Four safety sensors on top of a mixer check that its grates and covers are in place. Each needs a holder that stands on a flat stainless surface.

The sensor is a threaded barrel, M18 × 1 and 65 mm long, that may be mounted flush in metal. It comes with one lock nut, 24 mm across flats and 4 mm thick. It's certain to see a steel target within 2.8 mm. The target is an upright plate at least 36 mm wide, which reaches from 3 to 36 mm above the surface. It stops 1.5 mm from the sensor's face.

Grates and covers are put back by hand, and a clumsy one must not hit the sensor. The area is hosed down. We need 120 a year.

The sensor's face must be close to the target yet safe from it. I let the barrel end flush with the front of a thick plate, so a badly aimed grate strikes the plate.

That plate is 10 mm stainless 304, laser-cut, 36 mm wide and 40 mm high, and welded upright on its lower edge. The weld runs all round, so that no water gets under the plate. In front its fillet is 3 mm at most: the target comes down to 3 mm above the surface, 1.5 mm from the plate, and would strike a 5 mm one. The M18 × 1 thread is tapped through it, ten turns deep. The fitter screws the sensor in until it's flush and locks it with the single nut behind.

The hole's centre is 22 mm up. The 18 mm face then looks at the target between 13 and 31 mm, wholly within its height. The nut's corners, 14 mm from the centre, turn clear of the surface. The upper corners are rounded to 10 mm, since hands pass here.

CAD program (CadQuery, mm):

```python
"""Sensor bracket."""

import cadquery as cq

PLATE = 10  # thickness
SENSOR_H = 22
SENSOR_D = 18
SENSOR_BRACKET_W = 36

result = (
    cq.Workplane("XZ")
    .rect(SENSOR_BRACKET_W, 2 * (SENSOR_H + SENSOR_BRACKET_W / 2))
    .extrude(-PLATE)
    .intersect(
        cq.Workplane("XY").box(
            SENSOR_BRACKET_W,
            PLATE,
            SENSOR_H + SENSOR_BRACKET_W / 2,
            centered=(True, False, False),
        )
    )
    .edges("|Y and >Z")
    .fillet(10)
    .cut(
        cq.Workplane("XZ")
        .center(0, SENSOR_H)  # M18 x 1
        .circle(SENSOR_D / 2)
        .extrude(-PLATE)
    )
)
```
